Half of a toy robot's gearbox, which also carries the motor. Datum: its motor-side face, midway between the axles, at axle height; x along, y up, z towards the gears.
- Motor at (0, 10.5), behind the face: can 20.1 x 15.1 mm, 25 mm long with cap, boss 6.1 mm, two tabs 2 mm wide on its upper flat at x = ±4.7. It must come out for repair.
- Axles at (±32, 0), in bushes 4.9 mm across and 2.6 mm long with 6.4 mm flanges. Up to 49 N each. Their output gears, 18.6 mm across, start at z = 7.2, in the other half, and stand out below.
- 2 mm gear pins at (±10.9, 9.0) and (±21.8, 5.3), ending at z = -0.9. Their gears, 18.6 mm across, start at z = 2.2 and 4.7 and must be covered below.
- The other half meets it at z = 7, on 2 mm tapping screws at (0, 4.6) and (±39.5, 14.5).
- M3 mounting screws at (±26, 18), nuts on the motor side.
- Limits: y = 22.2 above, but 21.0 beyond x = ±34.5, under a guide strip, and 19.0 at x = ±40, where the guide's screw ends; z = -30.5 behind.
- 20,000 a year.

So many seats must agree that one ABS moulding carries them all, with 1.6 mm walls.

A collar surrounds 8 mm of the can's length. By its draft it is 0.09 mm tight at the can's front, eases to nothing 5 mm further out and has 0.05 mm of play at its mouth. A hook snaps behind the cap. Lifting the hook frees the motor. The first pins' seats reach under the can, so the motor rests on a ring 1.9 mm high, which leaves depth for them. The pins stand 2.9 and 5.4 mm deep in bosses that also set their gears' height.

Outside bosses deepen the wall to 4.1 mm at the axles, enough for the bushes' full length. The second gears reach 4.0 mm below the axles' height, so the floor drops to 6 mm and covers them.

Three spigots round the tapping screws locate the other half. Pockets keep the M3 nuts from turning. Inside corners are rounded, R0.8 at the feet of the walls, since the collar and bosses are loaded there. On the motor side only the feet of the collar and the motor's ring are rounded; those of the hook, nut pockets, pin seats and axle bosses stay sharp. The bushes reach just 1 mm into the axle bosses, so 49 N bends these with about 2 MPa at most.

The model, in build123d:

```python
"""Inner shell."""

from math import acos, degrees, radians, tan
from build123d import *

DRAFT = 0.5
SHUT_OFF = 3  # the lean of edges along which a mould's halves shut on each other
LEAD_IN = 0.3
M3_CLEAR = 3.3
NUT_AF = 5.5
DECK_Z = 48
SLOT_DOWN = 9
BLOCK_POCKET = 5.7  # across flats, for an M3 nut
MOTOR_D, MOTOR_FLATS, MOTOR_CORNER_R = 20.1, 15.1, 1.5
CAN_L = 20
CAP_L = 5
NOSE_D = 6.1
WHEEL_D = 42
WHEELBASE = 64
AXLE_D = 3
AXLE_Z = WHEEL_D / 2
MODULE = 0.5
MOTOR_TEETH, PINION_TEETH, WHEEL_TEETH = 8, 10, 36
GEAR_STEP = 2.5
PIN_D = 2
END_PLAY = 0.2
BOX_L, BOX_W, BOX_WALL, BOX_EDGE_R, BOX_CORNER_R = 87, 14, 1.6, 0.4, 2.5
ROOT_R, NOOK_R = BOX_WALL / 2, 1  # inside corners: at the foot of walls and bosses, and upright between them
BOX_TOP, BOX_SHOULDER, SHOULDER_FROM, SHOULDER_TO = 22, 18.5, 30, 34.5  # the shoulder clears the guide's screw
BOX_BOTTOM, BULGE_FROM, BULGE_DOWN, BULGE_R = 1, 19, 5, 10
SUMP_Y = -6  # the inner shell closes in under the first and second gears
WINDOW_D, WINDOW_PLAY = 20, 0.5  # only the output gears' rims stand out of the case, with no gap for a finger
SEAM = BOX_W / 2
BEARING_D, BEARING_OUT = 6.8, 2.5
BUSH_D = 4.8
BUSH_L = 2.6
FLANGE_D = 6.4
MOTOR_Y, FIRST_DIP = 10.5, 8
FIRST_Z = 2.2
PIN_BOSS_D = 3.8
PIN_GRIP = 0.03
PIN_FLOOR = -0.9
MOTOR_SET, MOTOR_PAD_D = 1.9, 9  # the motor stands on a ring, which leaves room under it for the first pins' seats
COLLAR_L, COLLAR_T, COLLAR_GRIP = MOTOR_SET + 8, 1.4, 0.12
HOOK_W, HOOK_T, HOOK_BARB, HOOK_NOSE, HOOK_OFF = 5, 1.5, 1.1, 2.6, 0.4  # snaps behind the motor's cap, and is lifted to change it once the gearbox is off
BLADE_PAST = 0.7  # the mould's blade reaches so far past the barb's edge
HOOK_AT = -MOTOR_SET - CAN_L - CAP_L - END_PLAY
MOUNT_X, MOUNT_BOSS_D = 26, 6.4
TRAP_L, TRAP_W, TRAP_H = 9.2, 7, 2.2  # a pocket, open above, keeps each mounting nut from turning
TAPPER_PILOT = 1.5
TAPPERS = [(0, 4.6), (-39.5, 14.5), (39.5, 14.5)]
TAPPER_BOSS_D = 4.2
SPIGOT_D = 4
SPIGOT_L = 1
SECOND_Z = FIRST_Z + GEAR_STEP
MOUNT_Y = DECK_Z - SLOT_DOWN - AXLE_Z
FIRST_REACH = MODULE * (MOTOR_TEETH + WHEEL_TEETH) / 2
NEXT_REACH = MODULE * (PINION_TEETH + WHEEL_TEETH) / 2
MOTOR_AT = Vector(0, MOTOR_Y)
AXLE_AT = Vector(WHEELBASE / 2, 0)
FIRST_AT = MOTOR_AT + Vector(FIRST_REACH, 0).rotate(Axis.Z, -FIRST_DIP)
SECOND_AT = FIRST_AT + ((AXLE_AT - FIRST_AT).normalized() * NEXT_REACH).rotate(Axis.Z, degrees(acos((AXLE_AT - FIRST_AT).length / 2 / NEXT_REACH)))


def both(at):
    """A place in the gearbox and its twin at the other end."""
    return [(-at.X, at.Y), (at.X, at.Y)]


def circles(places, d, z):
    with BuildSketch(Plane.XY.offset(z)) as sketch:
        with Locations(*places):
            Circle(d / 2)
    return sketch.sketch


def drafted(sketch, rise, angle=DRAFT):
    """A level sketch drawn up or down by rise, narrowing by its draft."""
    prisms = []
    for face in sketch.faces():
        with BuildPart() as prism:
            extrude(face, abs(rise), dir=(0, 0, rise))
            draft(prism.faces() - prism.faces().filter_by(Plane.XY), Plane(face.center(), z_dir=(0, 0, rise)), angle)
        prisms += prism.solids()
    return Part(prisms)


def cored(places, d, z, rise):
    """Moulded holes that are d across at their narrow end, rise away from z."""
    return drafted(circles(places, d + 2 * abs(rise) * tan(radians(DRAFT)), z), rise)


def rims(part, d, z):
    """The round edges of one diameter at one height."""
    return ShapeList(e for e in part.edges().filter_by(GeomType.CIRCLE) if abs(2 * e.radius - d) < 0.12 and abs(e.arc_center.Z - z) < 0.01 and abs(e.normal().Z) > 0.99)


def motor_outline(more=0, z=0):
    with BuildSketch(Plane.XY.offset(z)) as outline:
        Circle(MOTOR_D / 2 + more)
        Rectangle(2 * MOTOR_D, MOTOR_FLATS + 2 * more, mode=Mode.INTERSECT)
        fillet(outline.vertices().filter_by(lambda v: abs(v.Y) > 1), MOTOR_CORNER_R + more)
    return outline.sketch


def box_outline(z, sump=False):
    """The case from the side. With its sump, the slope of each end runs on down to a level floor."""
    end = BOX_L / 2
    top = [(end, BOX_SHOULDER), (SHOULDER_TO, BOX_SHOULDER), (SHOULDER_FROM, BOX_TOP)]
    bottom = [(BULGE_FROM, BOX_BOTTOM), (AXLE_AT.X, -BULGE_DOWN)]
    if sump:
        bottom = [(round(end - (end - AXLE_AT.X) * (BOX_BOTTOM - SUMP_Y) / (BOX_BOTTOM + BULGE_DOWN), 1), SUMP_Y)]
    half = [*bottom, (end, BOX_BOTTOM), *top]
    with BuildSketch(Plane.XY.offset(z)) as outline:
        Polygon(*half, *[(-x, y) for x, y in reversed(half)], align=None)
        for corners, radius in ((top, BOX_CORNER_R), (bottom, BULGE_R), ([(end, BOX_BOTTOM)], 1)):
            fillet([v for v in outline.vertices() if (round(abs(v.X), 2), round(v.Y, 2)) in corners], radius)
    return outline.sketch


def gear_windows(rise):
    """The way of the output gears' rims through the floor, from the seam."""
    return drafted(circles(both(AXLE_AT), WINDOW_D, SEAM), rise, SHUT_OFF)


def gear_room(rise, boss_d, sump=False):
    """A shell's hollow, from the seam. It leaves the screws' bosses standing, tied to the walls beside them, and its corners are round."""
    with BuildPart() as room:
        with BuildSketch(Plane.XY.offset(SEAM), mode=Mode.PRIVATE) as plan:
            offset(box_outline(0, sump), -BOX_WALL)
            for places, d in ((MOUNTS, MOUNT_BOSS_D), (TAPPERS, boss_d)):
                with Locations(*places):
                    Circle(d / 2, mode=Mode.SUBTRACT)
            offset(amount=-NOOK_R)
            offset(amount=NOOK_R)
        add(drafted(plan.sketch, rise))
        fillet(room.edges().filter_by_position(Axis.Z, SEAM + rise - 0.01, SEAM + rise + 0.01), ROOT_R)
    return room.part


def bush_seats(z, way):
    """The seats of two axle bushes, from inside the case, and the axles' way on through the bosses."""
    with BuildPart() as seats:
        extrude(circles(both(AXLE_AT), BUSH_D, z), way * (BUSH_L + 0.1))
        add(drafted(circles(both(AXLE_AT), AXLE_D + 0.9, z), way * (BOX_WALL + BEARING_OUT), 6 * DRAFT))
    return seats.part


def hook_prism(low, high, start, end, low_lean):
    """A bar over the motor's upper flat, from low to high above it at its far end. Its sides lean for the shut-off, and it is as wide as the barb at the catch."""
    with BuildPart() as prism:
        for z in (start, end):
            width = HOOK_W + 2 * (z - HOOK_AT) * tan(radians(SHUT_OFF))
            under, over = low - (z - end) * tan(radians(low_lean)), high + (z - end) * tan(radians(DRAFT))
            with BuildSketch(Plane.XY.offset(z)):
                with Locations((0, MOTOR_Y + MOTOR_FLATS / 2 + under)):
                    Rectangle(width, over - under, align=(Align.CENTER, Align.MIN))
        loft(ruled=True)
    return prism.part


def hook_window():
    """The way of the mould's blade through the plate to the back of the barb. The hook covers its upper face, and the other three shut on the cavity."""
    return hook_prism(-HOOK_BARB - BLADE_PAST, HOOK_OFF, BOX_WALL + ROOT_R, HOOK_AT, SHUT_OFF)


def motor_hook():
    with BuildPart() as hook:
        add(hook_prism(-HOOK_BARB, HOOK_OFF + HOOK_T, 0, HOOK_AT - HOOK_NOSE, DRAFT))
        nose = hook.faces().sort_by(Axis.Z)[0]
        chamfer(nose.edges().sort_by(Axis.Y)[0], HOOK_BARB + HOOK_OFF, HOOK_NOSE - 0.5, reference=nose)
    return hook.part


MOUNTS = both(Vector(MOUNT_X, MOUNT_Y))


def nut_traps():
    with BuildSketch() as traps:
        with Locations(*[(x, y + NUT_AF / 2 - TRAP_W / 2) for x, y in MOUNTS]):
            RectangleRounded(TRAP_L, TRAP_W, 1.5)
        with Locations(*MOUNTS):
            RegularPolygon(BLOCK_POCKET / 2, 6, major_radius=False, mode=Mode.SUBTRACT)
    return drafted(traps.sketch, -TRAP_H)


rise = SEAM - BOX_WALL
with BuildPart() as shell:
    add(drafted(box_outline(SEAM, sump=True), -SEAM))
    fillet(shell.edges().group_by(Axis.Z)[0], BOX_EDGE_R)
    add(gear_room(-rise, TAPPER_BOSS_D, sump=True), mode=Mode.SUBTRACT)
    add(cored(both(AXLE_AT), FLANGE_D + 0.3, SEAM, -rise), mode=Mode.SUBTRACT)
    add(gear_windows(-WINDOW_PLAY), mode=Mode.SUBTRACT)
    add(drafted(circles(TAPPERS, SPIGOT_D, SEAM), SPIGOT_L))
    chamfer(shell.edges().group_by(Axis.Z)[-1], LEAD_IN)
    add(drafted(circles(both(AXLE_AT), BEARING_D, 0), -BEARING_OUT, 4 * DRAFT))
    add(drafted(motor_outline(COLLAR_T).moved(Location(MOTOR_AT)), -COLLAR_L))
    add(drafted(motor_outline(-COLLAR_GRIP / 2).moved(Location(MOTOR_AT)), -COLLAR_L, -DRAFT), mode=Mode.SUBTRACT)
    chamfer(shell.faces().sort_by(Axis.Z)[0].inner_wires()[0].edges(), LEAD_IN)
    add(drafted(circles([MOTOR_AT], MOTOR_PAD_D, 0), -MOTOR_SET))
    fillet(shell.edges().filter_by_position(Axis.Z, -0.01, 0.01).filter_by(lambda e: (e @ 0 - MOTOR_AT).length < MOTOR_D / 2 + 2 * COLLAR_T), ROOT_R)  # the feet of collar and ring
    for at, z in ((FIRST_AT, FIRST_Z), (SECOND_AT, SECOND_Z)):
        add(drafted(circles(both(at), PIN_BOSS_D, BOX_WALL), z - END_PLAY - BOX_WALL))
        add(drafted(circles(both(at), PIN_BOSS_D, 0), -MOTOR_SET))
        add(cored(both(at), PIN_D - PIN_GRIP, z - END_PLAY, PIN_FLOOR - z + END_PLAY), mode=Mode.SUBTRACT)
        chamfer(rims(shell, PIN_D, z - END_PLAY), 0.2)
    fillet(rims(shell, PIN_BOSS_D, BOX_WALL).sort_by_distance(MOTOR_AT)[-2:], ROOT_R)  # the second pins' tall bosses
    add(nut_traps())
    add(motor_hook())
    add(hook_window(), mode=Mode.SUBTRACT)
    extrude(circles([MOTOR_AT], NOSE_D + 0.1, -MOTOR_SET), MOTOR_SET + BOX_WALL, mode=Mode.SUBTRACT)
    add(bush_seats(BOX_WALL, -1), mode=Mode.SUBTRACT)
    add(cored(MOUNTS, M3_CLEAR, SEAM, -SEAM), mode=Mode.SUBTRACT)
    add(cored(TAPPERS, TAPPER_PILOT, SEAM + SPIGOT_L, -SEAM - SPIGOT_L), mode=Mode.SUBTRACT)
    chamfer(rims(shell, BUSH_D, BOX_WALL), LEAD_IN)

result = shell.part
```
